At each end of a four-pole breaker a cover closes the front of the terminal chambers. One piece must serve both ends, turned by 180°. Datum: middle of the case's rear face, upper end; X right, Y up, Z forward.
- It sits on the case's rim at Z 86, from Y 107 to about 137 and 183 mm wide. The rim has screw holes at X 0 and ±45, Y 127.
- The chambers lie at X ±22.5 and ±67.5, each 31 mm wide, with terminal screws at Y 122.
- A 2 mm test probe must reach each terminal screw from the front; a finger must not.
- After a fault, hot gas fills the chambers. It must be kept from the operator.
- Grooves for phase barriers, 8 mm wide, start at Y 133.7 at X 0, ±45 and ±90 and must stay open.
- The case's mounting screws go into 9.6 mm wells in the rim at X ±45, Y 117.5. They must stay within reach from the front.
- Nothing may stand forward of Z 110.
- 20,000 a year.

The cover stands between an operator and live terminals that may blow hot gas, so it is injection moulded in flame-retardant polycarbonate.

It is a hollow strip with a 2 mm front, which slopes by 13°. Walls up to 1.8 mm thick divide the hollow between the poles. Every feature is symmetrical about X 0, so the same piece fits the lower end when turned.

For the probes there are four wells, 9.6 mm wide, at Y 123. Each ends in a 2 mm floor with a hole of only 2.5 mm. That passes the probe, stops a finger and leaves the gas very little way to the front. An open well would let the gas straight out.

The three screws also sit in wells, on 2 mm floors at Z 88, close to the rim they pull against. Notches 8.4 mm wide continue the case's grooves for the barriers. Two further 9.6 mm holes go straight through at X ±45, over the wells of the mounting screws.

CAD program (build123d, mm):

```python
"""Terminal cover."""

from math import cos, radians, sin
from build123d import *

CUT = Mode.SUBTRACT
DRAFT = 0.6
PITCH = 45
POLES = [PITCH * (i - 1.5) for i in range(4)]
WALLS = [-PITCH, 0, PITCH]
COVER_H = 107
END_Z = 86
PROBE_Y = 123
MOUNT_Y = 117.5
STRIP_SCREW_Y = 127
GROOVE_Y = 133.7
MOUNTS = [(x, s * MOUNT_Y) for s in (1, -1) for x in (-PITCH, PITCH)]
STRIP_SEAT = 88


def outline(corners):
    """A face from corners (x, y), or (x, y, radius), in either order."""
    if sum(a[0] * b[1] - a[1] * b[0] for a, b in zip(corners, corners[1:] + corners[:1])) < 0:
        corners = corners[::-1]
    with BuildSketch(mode=Mode.PRIVATE) as sketch:
        Polygon(*[c[:2] for c in corners], align=None)
        for x, y, *radius in corners:
            if radius:
                fillet(sketch.vertices().sort_by_distance((x, y, 0))[0], radius[0])
    return sketch.face()


def rectangle(x0, x1, y0, y1, *radius):
    return outline([(x, y, *radius) for x, y in ((x0, y0), (x1, y0), (x1, y1), (x0, y1))])


def drafted(faces, z0, z1, mode=Mode.ADD, draft=DRAFT):
    """Extrudes faces from z0 to z1, narrowing as they go."""
    solid = extrude(faces, abs(z1 - z0), dir=(0, 0, 1), taper=draft, mode=Mode.PRIVATE)
    add((solid if z1 > z0 else solid.mirror(Plane.XY)).moved(Location((0, 0, z0))), mode=mode)


def block(x0, x1, y0, y1, z0, z1, mode=Mode.ADD, draft=DRAFT):
    drafted(rectangle(x0, x1, y0, y1), z0, z1, mode, draft)


def rounds(points, d, z0, z1, mode=Mode.ADD, draft=DRAFT):
    """Round bosses or holes, d across at z0."""
    with BuildSketch(mode=Mode.PRIVATE) as sketch:
        with Locations(*points):
            Circle(d / 2)
    drafted(sketch.faces(), z0, z1, mode, draft)


STRIP_SLOPE = Plane((0, COVER_H, 102), x_dir=(1, 0, 0), z_dir=(0, sin(radians(13)), cos(radians(13))))

probes, mounts = [(x, PROBE_Y) for x in POLES], MOUNTS[:2]
screws = [(x, STRIP_SCREW_Y) for x in WALLS]
with BuildPart() as cover:
    block(-91.5, 91.5, COVER_H + 0.1, 137.3, END_Z, 104)
    split(bisect_by=STRIP_SLOPE, keep=Keep.BOTTOM)
    with BuildPart(mode=CUT):  # hollow back
        block(-89.3, 89.3, COVER_H + 2.2, GROOVE_Y - 2.1, END_Z, 104)
        with Locations(*[(x, 0) for x in POLES]):
            block(-16.4, 16.4, 125, 135.2, END_Z, 104)
        with Locations(*[(x, 0) for x in WALLS]):  # walls between the poles
            block(-0.9, 0.9, COVER_H, GROOVE_Y, 104, END_Z, CUT)
        rounds([*probes, *mounts, (0, MOUNT_Y)], 13, 104, END_Z, CUT)
        rounds([(0, MOUNT_Y)], 9, END_Z, 104)
        rounds(screws, 10.6, 104, END_Z, CUT)
        split(bisect_by=STRIP_SLOPE.offset(-2), keep=Keep.BOTTOM)
    rounds(mounts, 9.6, 102, END_Z, CUT)
    rounds(probes, 9.6, 102, STRIP_SEAT, CUT)
    rounds(probes, 2.5, STRIP_SEAT, END_Z, CUT)  # floors pass a probe, and keep the gas from the operator
    rounds(screws, 7.2, 102, STRIP_SEAT, CUT)
    rounds(screws, 4, STRIP_SEAT, END_Z, CUT)
    with Locations(*[(x, 0) for x in (-2 * PITCH, *WALLS, 2 * PITCH)]):
        block(-4.2, 4.2, GROOVE_Y - 0.1, 142, 100, END_Z, CUT)

result = cover.part
```
